A servo must open and shut the granule gate of a spreader; this gear sits on its shaft. Datum: the shaft's axis.

- Gate gear: axis 84 mm away, 84 teeth, module 1.5, 20° pressure angle, 4 mm thick, teeth thinned by 0.15 mm.
- The gate turns 60° for the servo's 180°.
- At the shut position a gate tooth points at the servo, and the shaft's two flats lie parallel to the line of centres.
- Shaft: 6 mm, 4.6 mm across flats, with an M3 thread in its lower end. The end stands 1 mm above the gate gear's lower face.
- Both gears run in a slot 4.4 mm high. Under the shaft, a 9 mm hole through the slot's floor leaves room for a screw's head.
- Servo torque: 1 N m at most.
- Fertiliser grit, no grease.
- 20,000 a year.

Turning 180° into 60° needs 3:1, so the pinion has 28 teeth. Its 42 mm pitch diameter also fits the 84 mm centres: (126 + 42)/2.

At 1 N m the tooth force is 1/0.021 = 48 N. Over a 4 mm face that bends the tooth at roughly 23 MPa, which acetal carries. It also runs dry, and moulding forms the teeth without cutting.

The gear is 4 mm thick, leaving 0.2 mm above and below in the slot. Its teeth are thinned by 0.15 mm, so the pair has about 0.3 mm of backlash for grit and moulding tolerance.

The socket is blind. A 1 mm floor stays under the shaft's end, and an M3 screw through a 3.4 mm hole clamps it there. I turn the teeth half a pitch from the flats' direction, so a gap meets the gate's tooth when the gate is shut.

A socket in acetal is too weak for 1 N m. It holds two flats 3.85 mm wide over a depth of 3 mm, so the pressure at their edges reaches 3 × 1000/(2 × 3 × 1.93²) = 135 MPa, about twice what acetal bears before it yields, and the shaft would work loose. So socket, floor and screw hole are in a stainless steel hexagon, 12 mm across flats and 4 mm thick, and the acetal is moulded round it. The program builds the two apart, then joins them into one solid, as they leave the mould.

The hexagon's corners have a radius of 1 mm, so that the acetal doesn't crack there as it shrinks, and a groove 1 mm wide keeps the acetal from sliding off. That leaves six flats that bear over 3 mm of thickness and 2.89 mm to each side of their middle. They press on the acetal with 3 × 1000/(6 × 3 × 2.89²) = 20 MPa.

Steel doesn't give as acetal does, so the socket is 0.02 mm over the shaft's size. This adds 0.02/1.93 × 21 = 0.2 mm of play at the teeth, or 0.2° at the gate.

The part in CadQuery (millimetres):

```python
"""Pinion."""

import math
import cadquery as cq

CLEAR_M3 = 3.4
GEAR_MODULE = 1.5
PINION_TEETH = 28
GEAR_T = 4
BACKLASH = 0.15


def polar(r, angle):
    return r * math.cos(math.radians(angle)), r * math.sin(math.radians(angle))


def spur_gear(teeth, start):
    """Involute teeth of 20 degrees, the first at the angle start."""
    pitch = GEAR_MODULE * teeth / 2
    base, root, tip = pitch * math.cos(math.radians(20)), pitch - 1.25 * GEAR_MODULE, pitch + GEAR_MODULE

    def involute(r):
        a = math.acos(min(base / r, 1))
        return math.tan(a) - a

    def half(r):
        return math.degrees((math.pi * GEAR_MODULE / 2 - BACKLASH) / (2 * pitch) + involute(pitch) - involute(r))

    gear = cq.Workplane("XY").moveTo(*polar(root, start - half(root)))
    for k in range(teeth):
        mid = start + 360 * k / teeth
        if k:
            gear = gear.lineTo(*polar(root, mid - half(root)))
        gear = (
            gear.threePointArc(polar(pitch, mid - half(pitch)), polar(tip, mid - half(tip)))
            .lineTo(*polar(tip, mid + half(tip)))
            .threePointArc(polar(pitch, mid + half(pitch)), polar(root, mid + half(root)))
        )
    return gear.close()


SPLINE_D, SPLINE_FLAT = 6.02, 4.62  # 0.02 over the shaft's size, since steel doesn't give


def servo_spline(z, depth):
    plane = cq.Workplane("XY").workplane(offset=z)
    flats = plane.rect(SPLINE_FLAT, SPLINE_D + 1).extrude(depth)
    return plane.circle(SPLINE_D / 2).extrude(depth).intersect(flats)


# one piece, as it leaves the mould
pinion = (
    spur_gear(PINION_TEETH, 180 / PINION_TEETH)
    .extrude(GEAR_T)
    .cut(servo_spline(1, GEAR_T))
    .cut(cq.Workplane("XY").circle(CLEAR_M3 / 2).extrude(1))
)

result = pinion
```
